This body turns on a small robot's base and carries the shoulder joint. Datum: the base axis at the base reducer's top face, which has a 110 mm spigot, 3 mm high, and sixteen M5 on 100 mm, with a 5 mm dowel hole on the same circle, 45° left of the front. The fixed base ends 4 mm below. The shoulder axis runs across, 65 mm forward and 144 mm up. Its reducer (142 mm case, twelve M5 on 132 mm) seats 48 mm left; its motor (80 mm frame, 70 mm pilot, four M6 on 90 mm) seats 34 mm left, inserted from the right. The upper arm turns past at 90 mm left. Stops must meet two bumpers, 25 mm across and standing out 24 mm: one on the base, 138 mm behind the axis, at 170° of swing each way; one on the arm, 100 mm above the shoulder axis when upright, at 98° forward and 80° back. Each joint peaks at 433 N m; stops see 17 kN. Cables rise through the centre. Splash; 1,500 a year.

Two joints at right angles have to be tied together stiffly, with a motor between them. I cast it in A356 in a gravity die.

The die parts in the upright plane through the base axis. The motor's pocket opens to the right and the reducer's well to the left, so both draw straight and no sand core is needed. The open pocket also gives access to the base screws.

A disc 246 mm across and 21 mm thick sits on the reducer. Two slanted legs with a 10 mm back wall rise from it to a shoulder ring of 164 mm, which leaves about 8 mm round the well at its mouth. Between reducer and motor a 47 mm seat takes a shaft seal.

The base stop is a lug 22 mm wide at the front, blended into the disc at 6 mm radius because it takes the blow at its root. On the ring, two lugs present radial faces at 17° below level in front and, after draft, about level behind, a bumper's half-width and 2 to 3° past the working range. The front one overhangs, so it needs a slide in the die.

The part in FreeCAD (millimetres):

```python
"""Turret. The origin is on the base axis, 261 mm below the datum; x runs forward, y left and z up. J1 is the base joint, J2 the shoulder."""

import math
import FreeCAD as App
import Part
from FreeCAD import Vector

J2_X, J2_Z = 65, 405
DRAFT, POCKET_DRAFT = 1.1, 2        # of the castings
STOCK = 1.5                         # on machined faces
PRESS = 0.02
LEAD = 0.5                          # lead-in chamfers
SEAM = 1                            # gap between two links
MARK_D = 2.5
PITCH = {3: 0.5, 4: 0.7, 5: 0.8, 6: 1}
CLEARANCE = {3: 3.4, 4: 4.5, 5: 5.5, 6: 6.6, 8: 9, 12: 13.5}
DRILL_POINT = 140

SERVO_750 = {"pilot": 70, "pilot_h": 3, "circle": 90, "screws": 4}
SIZE_32 = {
    "case_d": 142,                  # flexspline flange and outer race
    "case_circle": 132,
    "ring_d": 110,                  # circular spline and inner race
    "length": 44,
    "ring_circle": 100,
    "ring_screws": 16,
    "screw": 5,
    "dowel": 12,
}
CASE_SCREWS = 12
DOWEL_ANGLE = 45                    # one pin, pressed into each link, clocks it on its circular spline
J2_SEAL = (35, 47, 7)
DRUM_TOP = 257
DECK_Z = 217
STOP_X, J1_LUG, J1_LUG_BLEND = 138, (22, 18), 6                         # the lug's width, and its height as cast, of which milling the underside takes STOCK
J1_MARK = 173                                                           # degrees from the front
DISC_R, DISC_Z, DISC_TOP = 123, DRUM_TOP + SEAM, 279
DISC_SEAT, DISC_HOLE = 277, 70
CABLE_CAP = (110.6, 5)              # a steel disc under the heads of the sixteen base screws, which closes the cable hole round the cables: diameter, thickness
SHOULDER_R, SHOULDER_RIM = 82, 11
ARM_Y = 90                          # inner face of the upper arm
LEG_W, LEG_WALL = 64, 10
FRONT_FOOT, REAR_FOOT = (86, 83), (-120, -98)                           # at the open side, at the back wall
TOE_OUT, TOE_H = 16, 42
SPIGOT = 2
J2_CASE_Y, J2_MOTOR_Y = ARM_Y + SPIGOT - SIZE_32["length"], 34
TURRET_GLAND = (-36, LEG_W - 1, 304)
TURRET_MOUNT, TURRET_EARTH = (-31, -54), (22, -46)                      # tie mount of the J2 leads and earth screw, from J2
LUG_R, LUG_ANGLES = 104, (-17, 179)
SOCKET_RELIEF, SOCKET_RELIEF_Z = (38, 48, 2.5), 310                     # in the back wall, for the torque wrench on the J1 screws


def level(z, x=0, y=0, way=1):
    return App.Placement(Vector(x, y, z), App.Rotation(Vector(1, 0, 0), 0 if way > 0 else 180))


def side(y, x=0, z=0, way=-1):
    return App.Placement(Vector(x, y, z), App.Rotation(Vector(1, 0, 0), -90 * way))


def polar(r, angle):
    return r * math.cos(math.radians(angle)), r * math.sin(math.radians(angle))


def circle_of(d, count, start=0):
    return [polar(d / 2, start + 360 * k / count) for k in range(count)]


def lean(length, angle=DRAFT):
    return length * math.tan(math.radians(angle))


def case_points(r):
    return circle_of(r["case_circle"], CASE_SCREWS, 180 / CASE_SCREWS)


def ring_points(r):
    return circle_of(r["ring_circle"], r["ring_screws"], 180 / r["ring_screws"])


def dowel_point(r):
    return polar(r["ring_circle"] / 2, DOWEL_ANGLE)


def servo_points(s):
    return circle_of(s["circle"], s["screws"], 45)


def corner(before, at, after, radius, grow=0):
    """Three points of the arc that rounds a corner of an anticlockwise profile, grown outward."""
    first, last = [Vector(d.y, -d.x, 0).normalize() for d in (at - before, after - at)]
    middle = (first + last).normalize()
    centre = at - middle * (radius / middle.dot(first))
    return [centre + d * (radius + grow) for d in (first, middle, last)]


def outline(plane, points, radius, grow=0):
    """A polygon on a plane, with rounded corners."""
    area = sum(a[0] * b[1] - a[1] * b[0] for a, b in zip(points, [*points[1:], points[0]]))
    points = [Vector(u, v, 0) for u, v in (points if area > 0 else points[::-1])]
    arcs = [corner(points[k - 1], points[k], points[(k + 1) % len(points)], radius, grow) for k in range(len(points))]
    edges = []
    for arc, following in zip(arcs, arcs[1:] + arcs[:1]):
        edges += [Part.Arc(*arc).toShape(), Part.LineSegment(arc[2], following[0]).toShape()]
    return Part.Wire(edges).transformed(plane.toMatrix())


def pad(plane, w, h, radius, grow=0):
    return outline(plane, [(-w / 2, -h / 2), (w / 2, -h / 2), (w / 2, h / 2), (-w / 2, h / 2)], radius, grow)


def turned(profile, plane):
    """Revolves (radius, height) points about the plane's normal."""
    points = [Vector(r, 0, h) for r, h in profile]
    section = Part.Face(Part.makePolygon(points + points[:1]))
    return section.revolve(Vector(0, 0, 0), Vector(0, 0, 1), 360).transformed(plane.toMatrix())


def holes(plane, points, d, depth, drill_d=0, run_out=0):
    """Drilled, tapped or reamed from a face; the plane's normal points out of it."""
    r, core = d / 2, drill_d / 2
    profile = [(0, 1), (r, 1), (r, -depth)]
    if run_out:
        end = depth + run_out
        profile += [(core, -depth), (core, -end), (0, -end - lean(core, 90 - DRILL_POINT / 2))]
    else:
        profile += [(0, -depth)]
    return [turned(profile, plane * App.Placement(Vector(u, v, 0), App.Rotation())) for u, v in points]


def bore(plane, d, depth, lead=0):
    """A round seat, sunk from its mouth at the plane."""
    r = d / 2
    mouth = [(r + lead, 0), (r, -lead)] if lead else [(r, 0)]
    return [turned([(0, 0), *mouth, (r, -depth), (0, -depth)], plane)]


def land(plane, w, h, stock=3):
    """A flat, milled down to the plane."""
    return [Part.makeBox(w, h, stock, Vector(-w / 2, -h / 2, 0)).transformed(plane.toMatrix())]


def bolt_holes(plane, points, screw, depth):
    return holes(plane, points, CLEARANCE[screw], depth)


def dowel_hole(plane, r):
    """In the face that meets a circular spline. The pin is pressed in while the casting is bare, so that no press force passes a bearing."""
    u, v = dowel_point(r)
    d = r["screw"] - PRESS
    return holes(plane, [(u, -v)], d, r["dowel"] / 2, round(d - 0.2, 1), 1)


def tapped(plane, points, screw, depth):
    return holes(plane, points, screw, depth, round(screw - PITCH[screw] + 0.01, 1), 2.5 * PITCH[screw])


def earth_threads(plane, points=((0, 0),)):
    """In a face that is masked from paint."""
    return tapped(plane, points, 4, 6.5)


J2_COVER_POINTS = [polar(SHOULDER_R - 5.5, 22.5 + 45 * k) for k in range(4)]
J1_FACE_Z = DECK_Z + SIZE_32["length"]


def shoulder(y, way=-1):
    return side(y, J2_X, J2_Z, way)


TURRET_CUTS = {     # the seats
    "underside": land(level(DISC_Z, 8, way=-1), 2 * DISC_R + 20, 2 * DISC_R + 4, 5),
    "J1 spigot seat": bore(level(DISC_Z, way=-1), SIZE_32["ring_d"], J1_FACE_Z - DISC_Z, LEAD),
    "cable hole": bore(level(J1_FACE_Z, way=-1), DISC_HOLE, DISC_TOP + 3 - J1_FACE_Z),
    "cap seat": bore(level(DISC_SEAT + 10), CABLE_CAP[0] + 0.4, 10),
    "J1 screw holes": bolt_holes(level(J1_FACE_Z, way=-1), ring_points(SIZE_32), 5, DISC_SEAT - J1_FACE_Z),
    "dowel hole": dowel_hole(level(J1_FACE_Z, way=-1), SIZE_32),
    "shoulder face": land(shoulder(ARM_Y - SEAM, 1), 2 * LUG_R + 4, 2 * SHOULDER_R + 4),
    "well": bore(shoulder(ARM_Y - SEAM, 1), SIZE_32["case_d"] + 2, ARM_Y - SEAM - J2_CASE_Y - 6, LEAD),
    "reducer seat": bore(shoulder(J2_CASE_Y + 6, 1), SIZE_32["case_d"], 6, LEAD),
    "seal seat": bore(shoulder(J2_CASE_Y, 1), J2_SEAL[1], J2_SEAL[2], LEAD),
    "adapter hole": bore(shoulder(J2_CASE_Y - J2_SEAL[2], 1), J2_SEAL[1] - 5, 9),
    "reducer threads": tapped(shoulder(J2_CASE_Y, 1), case_points(SIZE_32), 5, 10.5),
    "gland face": bore(side(LEG_W + 1, TURRET_GLAND[0], TURRET_GLAND[2], 1), 37, 2),
    "gland thread": holes(side(TURRET_GLAND[1], TURRET_GLAND[0], TURRET_GLAND[2], 1), [(0, 0)], 25, LEG_WALL),
    "J1 zero mark": bore(level(DISC_Z, *polar(DISC_R, J1_MARK), -1), MARK_D, 7),
    "J2 zero mark": bore(side(ARM_Y - SEAM, J2_X + SHOULDER_R - 1.5, J2_Z, 1), MARK_D, 6),
    "motor face": bore(shoulder(J2_MOTOR_Y - 2), 112, 2),
    "motor pilot": bore(shoulder(J2_MOTOR_Y), SERVO_750["pilot"], SERVO_750["pilot_h"] + 0.5, LEAD),
    "motor threads": tapped(shoulder(J2_MOTOR_Y), servo_points(SERVO_750), 6, 9.5),
    "mount thread": tapped(shoulder(J2_MOTOR_Y - STOCK), [TURRET_MOUNT], 3, 8),
    "earth thread": earth_threads(shoulder(J2_MOTOR_Y), [TURRET_EARTH]),
    "cover threads": tapped(shoulder(0), J2_COVER_POINTS, 4, 10),
}


def tangent(foot, r, way):
    """Where a line from a foot touches a circle about J2."""
    dx, dz = foot[0] - J2_X, foot[1] - J2_Z
    x, z = polar(r, math.degrees(math.atan2(dz, dx) + way * math.acos(r / math.hypot(dx, dz))))
    return J2_X + x, J2_Z + z


def legs(y, rear, front, z, r, arch=False):
    """The side view of the turret's two legs, up to the shoulder ring or round over it."""
    a = Vector(*tangent((front, z), r, 1), 0)
    b = Vector(*tangent((rear, z), r, -1), 0)
    c, d = Vector(rear, z, 0), Vector(front, z, 0)
    if arch:
        p, q = corner(b, c, d, 5), corner(c, d, a, 5)
        wire = Part.Wire([
            Part.LineSegment(b, p[0]).toShape(),
            Part.Arc(*p).toShape(),
            Part.LineSegment(p[2], q[0]).toShape(),
            Part.Arc(*q).toShape(),
            Part.LineSegment(q[2], a).toShape(),
            Part.Arc(a, Vector(J2_X, J2_Z + r, 0), b).toShape(),
        ])
    else:
        wire = Part.makePolygon([b, c, d, a, b])
    return wire.transformed(side(y).toMatrix())


def lug(start, end, angle, way):
    """A stop on the shoulder ring: its radial face meets the upper arm's bumper."""
    points = [polar(SHOULDER_R - 6, angle), polar(LUG_R, angle), polar(LUG_R, angle + 5 * way), polar(SHOULDER_R - 6, angle + 32 * way)]
    return Part.makeLoft([outline(shoulder(start), points, 2), outline(shoulder(end), points, 2, -lean(end - start))], True, True)


def stop_lug(low, out):
    """The J1 stop lug, blended into the disc."""
    x, z = STOP_X - 10, DISC_Z - STOCK + J1_LUG[1] / 2
    bars = [Part.makeLoft([pad(side(0, x, z), 24, J1_LUG[1], 2),
                           pad(side(y, x, z), 24, J1_LUG[1], 2, -lean(J1_LUG[0], POCKET_DRAFT))], True, True)
            for y in (J1_LUG[0], -J1_LUG[0])]
    r, half = DISC_R - 0.1, J1_LUG[0] / 2
    v = half + J1_LUG_BLEND
    u = math.sqrt((r + J1_LUG_BLEND) ** 2 - v ** 2)
    centre = Vector(u, v, 0)
    inward = centre * (-1 / centre.Length)
    on_disc = centre + inward * J1_LUG_BLEND
    middle = centre + (inward + Vector(0, -1, 0)).normalize() * J1_LUG_BLEND
    left, right = [[Vector(p.x, way * p.y, low) for p in (on_disc, middle, Vector(u, half, 0), Vector(out, half, 0))] for way in (1, -1)]
    plan = Part.Wire([
        Part.Arc(right[0], Vector(-r, 0, low), left[0]).toShape(),
        Part.Arc(*left[:3]).toShape(),
        Part.LineSegment(left[2], left[3]).toShape(),
        Part.LineSegment(left[3], right[3]).toShape(),
        Part.LineSegment(right[3], right[2]).toShape(),
        Part.Arc(right[2], right[1], right[0]).toShape(),
    ])
    block = Part.Face(plan).extrude(Vector(0, 0, DISC_TOP - low))
    return bars[0].fuse(bars[1]).removeSplitter().common(block)


def turret_skin():
    out, low, root = DISC_R + 20, DISC_Z - 4, DISC_TOP - 6
    fall = lean(out)
    # the disc thins from the parting toward both sides
    slabs = []
    for way in (1, -1):
        points = [Vector(-out, y, z) for y, z in ((0, low), (way * out, low + fall), (way * out, DISC_TOP - fall), (0, DISC_TOP))]
        slabs.append(Part.Face(Part.makePolygon(points + points[:1])).extrude(Vector(2 * out, 0, 0)))

    upright = Part.makeLoft([legs(y, rear, front, root, SHOULDER_R - lean(y) - 0.4) for y, rear, front in zip((0, LEG_W), REAR_FOOT, FRONT_FOOT)], True, True)
    back = sorted([e for e in upright.Edges if e.CenterOfMass.y > LEG_W - 0.1], key=lambda e: e.CenterOfMass.z)
    upright = upright.makeFillet(5, back[1:3])

    skin = slabs[0].fuse(upright).removeSplitter()
    roots = []          # where the legs meet the top of the disc
    for e in skin.Edges:
        c = e.CenterOfMass
        if 1 < c.y < out - 1 and abs(c.x) < out - 1 and abs(c.z - DISC_TOP + lean(c.y)) < 0.001:
            roots.append(e)
    skin = skin.makeFillet(3.5, roots)
    skin = skin.fuse(slabs[1]).removeSplitter()
    rim = [(DISC_R, low - 1), (2 * out, low - 1), (2 * out, DISC_TOP + 1), (DISC_R - 3.5, DISC_TOP + 1), (DISC_R, DISC_TOP - 4)]
    skin = skin.cut(turned(rim, App.Placement(Vector(0, 0, 0), App.Rotation(Vector(0, 0, 1), 90))))

    skin = skin.fuse(stop_lug(low, out)).removeSplitter()
    end = ARM_Y - SEAM + STOCK
    skin = skin.fuse(Part.makeCone(SHOULDER_R, SHOULDER_R - lean(end), end, Vector(J2_X, 0, J2_Z), Vector(0, 1, 0))).removeSplitter()
    for start, angle, way in zip((LEG_W, 0), LUG_ANGLES, (-1, 1)):
        skin = skin.fuse(lug(start, end, angle, way)).removeSplitter()
    for foot, way, w in ((FRONT_FOOT[0], 1, 7), (REAR_FOOT[0], -1, 10)):      # each leg ends in a toe on the disc
        x, z = tangent((foot, root), SHOULDER_R - 0.4, way)
        slant = Vector(x - foot, 0, z - root) * (TOE_H / (z - root))
        heel = Vector(foot - way * 0.5, 0, root)
        toe = Part.Face(Part.makePolygon([heel, heel + slant, heel - Vector(way * 1.5, TOE_OUT, 0), heel])).extrude(Vector(-way * w, 0, 0))
        normal = slant.cross(Vector(way * 0.05, -1, 0)) * way
        inner = App.Placement(heel - Vector(way * (w - 0.2), 0, 0), App.Rotation(Vector(0, 0, 1), normal))
        toe = toe.common(Part.makeBox(200, 200, 200, Vector(-100, -100, 0)).transformed(inner.toMatrix()))
        skin = skin.fuse(toe).removeSplitter()
    return skin


def turret_hood():
    """The open pocket between the legs, round the J2 motor."""
    depth, inner = LEG_W - LEG_WALL, SHOULDER_R - SHOULDER_RIM
    rear = REAR_FOOT[0] + (REAR_FOOT[1] - REAR_FOOT[0]) * depth / LEG_W
    hood = Part.makeLoft([legs(0, REAR_FOOT[0] + 16, FRONT_FOOT[0] - 8.5, DISC_TOP, inner, arch=True),
                          legs(depth, rear + 16, FRONT_FOOT[0] - 10, DISC_TOP + 1.5, inner - 1.5, arch=True)], True, True)
    hood = hood.makeFillet(2, [e for e in hood.Edges if e.BoundBox.YMin > depth - 0.1])
    start = J2_MOTOR_Y - STOCK
    hood = hood.cut(Part.makeCone(SHOULDER_R - 2, SHOULDER_R - 1, depth / 2, Vector(J2_X, start, J2_Z), Vector(0, 1, 0)))
    webs = [polar(LUG_R, a) for a in (-60, 0, 120, 180)]       # from the ring to the legs
    hood = hood.cut(Part.makeLoft([outline(shoulder(start), webs, 2),
                                   outline(shoulder(start + depth / 2), webs, 2, lean(depth / 2, POCKET_DRAFT))], True, True))
    w, h, deep = SOCKET_RELIEF
    relief = Part.makeLoft([pad(side(depth, 0, SOCKET_RELIEF_Z), w, h, 6),
                            pad(side(depth + deep, 0, SOCKET_RELIEF_Z), w, h, 6, -lean(deep, 20))], True, True)
    return hood.fuse(relief).removeSplitter()


turret = turret_skin().cut(turret_hood()).removeSplitter()
for cutters in TURRET_CUTS.values():
    turret = turret.cut(cutters)

result = turret.removeSplitter()
Part.show(result)
```
